- Closes the right flank of a quadcopter's front electronics bay against grass and grit. 1,500 a year.
- Datum: x outward from the centre plane, y aft, z up from the ground.
- Hexagon standoffs, 5 mm across flats, rise from z 21 to 43 at (15.5, -63) and (14, 25). The cover goes on from above, before the top deck.
- Top deck: underside z 43; edge at x 17.5 to 20.
- A 2.2 x 9.5 tapping screw comes up at (14, -84) through a deck 3 mm thick, whose top is at z 10.5.
- The nose ring's outer face is at x 18.
- Motor wires leave over the middle deck (z 21) at y -27 to -46 and 12 to 33.
- Where the cover hangs past the middle deck, the deck's edge is at x 19.3 to 19.5. The front arm, top at z 18, passes below the cover at y -29 to -67.
- The rear cover, fitted first, starts at y 33.5. Its tongue reaches forward inside this one to y 20, at z 29 to 38 and out to x 19.4.
- USB-C plug, 12.35 x 6.5 mm, at y -10, z 33 to 38.
- A 25 mm battery strap passes near y -10.
- Propellers sweep outboard of x 52.

This is a thin shell that takes knocks, with ears, a boss and vents in one piece, so I mould it in PC-ABS, which is tough. The wall is 1.6 mm measured along x, folded into flat facets that stiffen it without ribs. Square to the two steepest facets, at the top ahead of the front standoff, that leaves 1.3 and 1.1 mm.

It needs only one screw. Two ears on the front standoff and one on the rear are 2 mm thick, with hexagonal holes 5.2 mm across flats, stretched 0.4 mm lengthwise to absorb shrinkage. The top deck then shuts them in. A boss 7 mm tall takes the tapping screw, which has 6.5 mm left above its deck.

The lower edge lifts 1.5 mm or more above the middle deck where the motor wires leave. Two lips close the gap to the top deck and stop 36 mm apart, so the strap passes between them. The USB window is 18 x 12 mm, centred at z 35.5, which covers all the socket heights. Vents are cut straight through the side, in the mould's opening direction; the ear holes run across it and need side pins.

The model, in CadQuery:

```python
"""Right front panel. It is drawn as its left twin, then mirrored, so it lies at negative x: outward is -x here."""

import math
import cadquery as cq

FOOT_H = 10.5
ARM_T = 7.5
PLATE_T = 3
TOP_T = 2.5
POST_L = 22
MIDDLE_Z = FOOT_H + ARM_T
DECK_Z = MIDDLE_Z + PLATE_T
TOP_Z = DECK_Z + POST_L
ROOF_Z = TOP_Z + TOP_T
TAPPING_PILOT = 1.75
DRAFT = 1
SLIP = 0.1
CLEAR = 0.4
STACK_Y = -10
FRONT_POST = (15.5, -63)
MID_POST = (14, 25)
NOSE_SCREW = (14, -84)
POST_FLATS = 5
POST_HOLE = POST_FLATS + 2 * SLIP
PANEL_WALL, LIP_T, GROOVE_DEPTH, BODY_X = 1.6, 1.6, 0.4, 27
LIP_Z = ROOF_Z - 0.5
FRONT_CORNERS = dict(
    a=(-100.5, TOP_Z - CLEAR, 20), b=(-71, TOP_Z - CLEAR, 21.8), c=(-68, LIP_Z, 22), d=(-47.5, LIP_Z, 23), e=(-28, LIP_Z, 22.8), f=(3, LIP_Z, 23), g=(33, LIP_Z, 22),
    h=(33, 25.5, 21.5), i=(12, 22.5, 23.5), j=(3.5, 20.5, 24), k=(-4.5, 13, 23), l=(-12, 13, 23), m=(-27, 22.5, 25), n=(-38, 23, 24), o=(-46, 24, 22.5),
    p=(-50, MIDDLE_Z + CLEAR, 21.5),
    q=(-69.5, MIDDLE_Z + CLEAR, 22.5), r=(-71, FOOT_H, 21), s=(-89.5, FOOT_H, 20.3), t=(-116, 11, 20), u=(-116, 12.5, 20), v=(-108.5, 14, 20), w=(-94.5, 35.5, 20),
    A=(-72, 39, 24), B=(-81.5, 25.5, 24), C=(-89.5, 14.5, 21.2), D=(-68, 33, 21.8), E=(-50, 34.5, 25), F=(-65.5, 25, 23.5), G=(-27, 36, 25.5),
    H=(-16.5, 31, 26.5), I=(14.5, 28.5, 24.5), J=(26.5, 37.5, 23.5))
FRONT_FACETS = ("wab wbA wAB wBC wCv vCs vst vtu CBr Crs Bqr bcA cdA AdD ADB BDF BFq DdE DEF FEo Fop Fpq deE eGE EGn Eno GHn nHm mHl lHk Hjk HIj jIi iIh "
                "IJh Jgh HJI HgJ Hfg GfH efG")
FRONT_VENTS = [(1.2, (-69.5, 30.5), (-63.5, 33.5)), (1.2, (-59, 35.5), (-49, 39.5)), (1.2, (-78, 24.5), (-74.5, 27.5)), (2, (-49, 27.5), (-37.5, 30.5)),
               (1.6, (-103.5, 14.2), (-97.5, 16.6)), (1.2, (-93.5, 15.5), (-89, 18)), (1.3, (-21.5, 37), (-15, 33.3), (8, 38.5)), (1.7, (5, 33.3), (8.5, 31.3)),
               (1.7, (9.8, 35), (12.8, 33.2)), (1.7, (16, 35.3), (19, 36.7)), (1.2, (-57.3, 25.8), (-53.3, 21.3)), (1.2, (-59.3, 23.7), (-56.4, 20.5)),
               (1.2, (-61.5, 22), (-60.1, 20.4)), (1.2, (-54, 26.6), (-51.5, 23.8))]
FRONT_SCOOP = [(-70.5, 37.2, 0.6), (-51, 42.3, 0.5), (-50.3, 41.2, 0.5), (-66, 36, 1), (-74.5, 30, 0.5), (-75.5, 30.8, 0.5)]
FRONT_GROOVES = [(1, (-41, 40), (-34.5, 42.5)), (1, (-34.5, 37), (-28, 39.5)), (1, (-18, 39), (-14, 41)), (1, (-10.5, 30.5), (-4.5, 28)),
                 (1, (-35, 24.2), (-18.5, 30.2)), (1, (-47, 34.2), (-28, 35.3)), (1, (11.5, 39.2), (29, 42))]
FRONT_LIPS = [(-53, -28, 17.9), (8, 32, 19.4)]  # from y, to y, inner x; the front battery strap passes between them
USB_Z, USB_WINDOW = 35.5, (18, 12, 3)  # in the right panel, for a USB-C plug of 12.35 x 6.5 at any usual height of the flight controller
EAR_T, EAR_W, BOSS_T, BOSS_W = 2, 8.8, 7, 4.6
EAR_TOP_Z = TOP_Z - CLEAR - EAR_T / 2
EAR_LOW_Z = 28
RING_EAR, SCREW_BOSS = (EAR_W, EAR_T, POST_HOLE), (BOSS_W, BOSS_T, TAPPING_PILOT)  # width, thickness, hole
FRONT_EARS = [(FRONT_POST, EAR_TOP_Z, *RING_EAR), (FRONT_POST, EAR_LOW_Z, *RING_EAR), (MID_POST, EAR_TOP_Z, *RING_EAR), (NOSE_SCREW, FOOT_H + BOSS_T / 2 - SLIP / 2, *SCREW_BOSS)]


def whole(half):
    """A symmetric outline from its left half."""
    return half + [(-x, y, r) for x, y, r in half[::-1] if x]


def polygon_wire(points):
    return cq.Wire.makePolygon([cq.Vector(*p) for p in points], close=True)


def outline(corners):
    """A sketch through corners (u, v) or (u, v, radius)."""
    sketch = cq.Sketch().face(polygon_wire([c[:2] for c in corners]))
    for u, v, radius in (c for c in corners if c[2:] and c[2]):
        sketch = sketch.reset().vertices(cq.selectors.NearestToPointSelector((u, v, 0))).fillet(radius)
    return sketch.reset()


def strokes(lines, depth):
    """Round-ended slots, each given as its width and the points along it."""
    slots = cq.Workplane("YZ")
    for width, *points in lines:
        for a, b in zip(points, points[1:]):
            angle = math.degrees(math.atan2(b[1] - a[1], b[0] - a[0]))
            slots = (
                slots.moveTo((a[0] + b[0]) / 2, (a[1] + b[1]) / 2)
                .slot2D(math.dist(a, b) + width, width, angle)
                .extrude(depth)
            )
    return slots


def faceted(corners, facets, outer, inner):
    """The layer of a panel between two depths under its outer face."""
    facets = facets.split()
    sides = [frozenset(f[k] + f[k - 1]) for f in facets for k in range(3)]
    rim = [sorted(side) for side in sides if sides.count(side) == 1]

    def at(name, depth):
        y, z, x = corners[name]
        return x - depth, y, z

    loops = [[at(name, depth) for name in facet] for facet in facets for depth in (outer, inner)]
    loops += [[at(a, outer), at(b, outer), at(b, inner), at(a, inner)] for a, b in rim]
    shell = cq.Shell.makeShell([cq.Face.makeFromWires(polygon_wire(loop)) for loop in loops])
    return cq.Workplane(obj=cq.Solid.makeSolid(shell))


def ear(place, z, width, thickness):
    """A drafted lug from the panel's wall round a standoff or a screw."""
    x, y = place
    root, nose, half = x + EAR_W, x - width / 2, width / 2
    thin = (root - nose) * math.tan(math.radians(DRAFT))
    low, high = z - thickness / 2, z + thickness / 2
    plan = [(root, y + half + thin), (nose, y + half, half - 0.3), (nose, y - half, half - 0.3), (root, y - half - thin)]
    side = (
        cq.Workplane("XZ", origin=(0, y + width, 0))
        .polyline([(root, low), (root, high), (nose - 1, high - thin), (nose - 1, low + thin)])
        .close()
        .extrude(2 * width)
    )
    return cq.Workplane("XY", origin=(0, 0, low)).placeSketch(outline(plan)).extrude(thickness).intersect(side)


def hexagon(flats, stretch=0):
    """Corners of a hexagon with its flats across x, drawn out along y."""
    side = flats / 2 * math.tan(math.radians(30))
    return whole([(0, -2 * side - stretch / 2, 0.4), (flats / 2, -side - stretch / 2, 0.4), (flats / 2, side + stretch / 2, 0.4), (0, 2 * side + stretch / 2, 0.4)])


def ear_hole(place, z, thickness, hole):
    """A screw's pilot, or the hole for a standoff, which is drawn out lengthwise for the panel's shrinkage."""
    plane = cq.Workplane("XY", origin=(*place, z - thickness))
    if hole == TAPPING_PILOT:
        profile = plane.circle(hole / 2)
    else:
        profile = plane.placeSketch(outline(hexagon(hole, CLEAR)))
    return profile.extrude(2 * thickness)


def panel(corners, facets, vents, grooves, lips, ears):
    reach = 2 * max(x for y, z, x in corners.values())

    inside = cq.Workplane("XY")
    for *lug, hole in ears:
        inside = inside.union(ear(*lug))
    for start, end, x in lips:
        lip = (
            cq.Workplane("ZY", origin=(x + EAR_W, (start + end) / 2, LIP_Z - LIP_T / 2))
            .rect(LIP_T, end - start)
            .extrude(EAR_W, taper=DRAFT)
        )
        inside = inside.union(lip)
    inside = inside.intersect(faceted(corners, facets, PANEL_WALL / 2, reach / 2))

    scores = strokes(grooves, reach).intersect(faceted(corners, facets, -1, GROOVE_DEPTH))

    part = (
        faceted(corners, facets, 0, PANEL_WALL)
        .cut(strokes(vents, reach))
        .cut(scores)
        .union(inside)
    )
    for place, z, width, thickness, hole in ears:
        part = part.cut(ear_hole(place, z, thickness, hole))
    return part


def make_left_front_panel():
    scoop = cq.Workplane("YZ").placeSketch(outline(FRONT_SCOOP)).extrude(BODY_X)
    return panel(FRONT_CORNERS, FRONT_FACETS, FRONT_VENTS, FRONT_GROOVES, FRONT_LIPS, FRONT_EARS).cut(scoop)


usb_width, usb_height, usb_radius = USB_WINDOW
usb_window = (
    cq.Workplane("YZ", origin=(0, STACK_Y, USB_Z))
    .rect(usb_width, usb_height)
    .extrude(-BODY_X)
    .edges("|X")
    .fillet(usb_radius)
)

result = make_left_front_panel().mirror("YZ").cut(usb_window)
```
